We need a lid for the long module of a two-axis stage, to keep dirt and fingers off the screw. Heights are from the module's underside, lengths from its motor face, widths from its centreline.

It rests only on two end plates, at 0 to 12 and 928 to 940 mm. Their tops are flat at height 69.5 out to ±34.5, then slope down to 62.5 at ±49.5. Each can take M3 threads. The far plate may be notched to suit the lid; the motor plate may not.

The carriage surrounds the lid as it runs. Its opening is ±51 wide with its floor at 61, and its roof rises from 66.2 at the sides to 73.2 over the middle. Bearing supports near both ends reach 62. The lid slides in from the far end and carries only its own weight. A 60 x 38 mm label goes on top. 300 a year.

With 928 mm between its screws, the lid must not sag onto the carriage floor. It is one constant section, so I extrude it in 6063-T6, 2.5 mm thick and 99 mm wide. The flat top is at 72 and the sides slope with the end plates. That leaves 1.2 mm under the carriage's roof and 1.5 mm at each side.

Four ribs, 3 mm wide, reach down to 63 and roughly double the stiffness. At 0.0088 N/mm and about 2,000 mm⁴, the lid sags some 0.6 mm in the middle, where the ribs have 2 mm below them.

The ribs pass through notches in the far plate. Over the motor plate they are milled off for 13 mm, so the lid lies flat there. Two countersunk M3 holes at each end, 20 mm apart, take the screws. The flat leaves ample width for the label.

CAD program (build123d, mm):

```python
"""X cover."""

import math
from build123d import *

UP = (0, 0, 1)
DOWN = (0, 0, -1)
BACK = (0, 1, 0)
RIGHT = (1, 0, 0)
LEFT = (-1, 0, 0)
SIDES = (1, -1)
HANGING = (Align.CENTER, Align.CENTER, Align.MAX)
CLEARANCE = {3: 3.4, 4: 4.5, 5: 5.5, 6: 6.6}
DRILL_POINT = 140
DIE_RADIUS = 0.4
FLOAT = 0.2  # the second rail, its blocks and the far support of X stand clear of their shoulders
COVER_T = 2.5
COVER_SCREW, COVER_SCREW_X, COVER_SCREW_HEAD = (3, 8), 10, 6
MOTOR_PLATE_T = 12
BUMPER_SINK = 5


class Long:
    """Sizes of the long module, X."""

    name = "X"
    length, width, wall_top, axis_z, cover_top = 940, 120, 54, 36, 72
    wall, wall_bevel, slot_z, flute_z = 3, 3, 8, 37
    groove_z, groove_depth = (19.5, 21.5), 1
    floor, trough, ledge_top = 10, 26, 22.5
    voids = [(29, 33, 3.5, 13), (45, 52, 3.5, 13)]  # x0, x1, z0, z1
    cover_half, cover_flat, eave_z, knee_r = 49.5, 35.5, 65.5, 10
    cover_y, cover_l = 0, length
    rib_xs, rib_w, rib_z, rib_play = (16, 26), 3, 63, 1  # ribs under the cover, which pass through the end plate
    rib_cut_half, rib_cut_r = 34.5, 7.5  # they are milled off over the motor plate
    end_plate_t, neck_r, plate_bevel = 12, 3.5, 1.5
    ports = [(39, 8), (54, 18.5)]
    plate_screw, end_screw, plate_dowel = (4, 16), (4, 14), (20, 5)
    plate_sink = end_sink = 4.5
    cover_screws_y = (MOTOR_PLATE_T / 2, length - end_plate_t / 2)

    # Size 15 rails with low blocks
    rail_x, seat_z, rail_y, rail_l, rail_pitch, rail_holes = 38, 19, 107, 800, 60, 14
    rail_w, rail_h, rail_waist, rail_screw, rail_bore, rail_sink = 15, 12.5, 11, (4, 16), 7.5, 5.3
    shoulder_side = 1  # outboard of the rail
    block_w, block_h, block_gap, block_l, block_steel, seal_t = 34, 24, 4.5, 57, 40, 2
    block_square, block_depth, block_screw, block_screw_in, block_end = 26, 6, (4, 12), 5, 29
    oil_d, oil_z, oil_depth, nipple_l, nipple_af = 4, 18.5, 8, 6, 6  # an M4 nipple in each block's outer end, for a needle laid into the side slot

    carriage_y, carriage_l, carriage_top, cover_gap = 357, 135, 78, 1.2
    window_half, window_eave = 51, 66.2  # the cover passes through the carriage
    keel_half, keel_z, shoulder_h, deck_z = 20, 17, 3.5, 61
    flag_z, flag_sides = 60, (RIGHT, LEFT)

    # Supports; the far one is set in line between the walls of its pocket and bears against the end plate
    support_y, foot_top, pillar_half, pillar_top = 908, 26, 33, 62
    support_l, support_screw_y = length - end_plate_t - support_y, 5
    pocket_z, pocket_half, foot_screw, foot_screw_x = 16, 45, (4, 50), 38
    foot_half = pocket_half - FLOAT
    housing_half, housing_top = 44, pillar_top
    foot_screw_finish = "black steel"  # class 12.9
    far_screw, far_screw_x = (5, 20), foot_screw_x
    post, far_bumper, far_bumper_y = (31, 54), (22, 51), BUMPER_SINK


Long.place = Location()


def point_length(d):
    return d / 2 / math.tan(math.radians(DRILL_POINT / 2))


def rows(x, ys, z):
    """Holes in two rows along the module."""
    return [(side * x, y, z) for side in SIDES for y in ys]


def cover_holes(m):
    return rows(COVER_SCREW_X, [y - m.cover_y for y in m.cover_screws_y], m.cover_top)


def facing(points, way):
    return [Plane(origin=point, z_dir=way).location for point in points]


def plain_holes(points, way, d, depth, lead_in=0.0, drill_point=False):
    with Locations(*facing(points, way)):
        Cylinder(d / 2, depth, align=HANGING, mode=Mode.SUBTRACT)
        if lead_in:
            Cone(d / 2, d / 2 + lead_in, lead_in, align=HANGING, mode=Mode.SUBTRACT)
        if drill_point:
            with Locations((0, 0, -depth)):
                Cone(0, d / 2, point_length(d), align=HANGING, mode=Mode.SUBTRACT)


def symmetric(half, radius=0.0):
    """An outline from the corners of its right half, from the bottom up. A third number is that corner's own radius."""
    corners = [(*corner, radius)[:3] for corner in half]
    corners += [(-x, z, r) for x, z, r in reversed(corners)]
    with BuildSketch() as outline:
        Polygon(*[corner[:2] for corner in corners], align=None)
        for r in sorted({corner[2] for corner in corners} - {0}):
            spots = [Vector(x, z) for x, z, own in corners if own == r]
            fillet([v for v in outline.vertices() if any((Vector(v) - spot).length < 1e-4 for spot in spots)], r)
    return outline.sketch


def cover_underside(m):
    """The eave and the knee under a cover."""
    slope = math.atan2(m.cover_top - m.eave_z, m.cover_half - m.cover_flat)
    return (m.cover_half, m.eave_z - COVER_T / math.cos(slope)), (m.cover_flat - COVER_T * math.tan(slope / 2), m.cover_top - COVER_T)


def cover_section(m):
    eave, knee = cover_underside(m)
    if m is Long:
        rib = [(-m.rib_w / 2, knee[1]), (-m.rib_w / 2, m.rib_z), (m.rib_w / 2, m.rib_z), (m.rib_w / 2, knee[1])]
        under = [*[(x + u, z) for x in m.rib_xs for u, z in rib], knee, eave]
    else:
        under = [knee, (eave[0] - COVER_T, eave[1] + COVER_T), (eave[0] - COVER_T, m.lip_z), (eave[0], m.lip_z)]
    return symmetric([*under, (m.cover_half, m.eave_z), (m.cover_flat, m.cover_top, m.knee_r)], DIE_RADIUS)


def rib_cut_outline():
    reach = MOTOR_PLATE_T + Long.rib_play
    return symmetric([(Long.rib_cut_half, -reach), (Long.rib_cut_half, reach)], Long.rib_cut_r)


m = Long

d = CLEARANCE[COVER_SCREW[0]]
with BuildPart() as lid:
    extrude(Plane.XZ * cover_section(m), m.cover_l, dir=BACK)
    plain_holes(cover_holes(m), UP, d, COVER_T, (COVER_SCREW_HEAD - d) / 2)
    if m is Long:
        extrude(Plane.XY.offset(m.cover_top - COVER_T) * rib_cut_outline(), m.cover_top - m.rib_z, dir=DOWN, mode=Mode.SUBTRACT)

result = lid.part
```
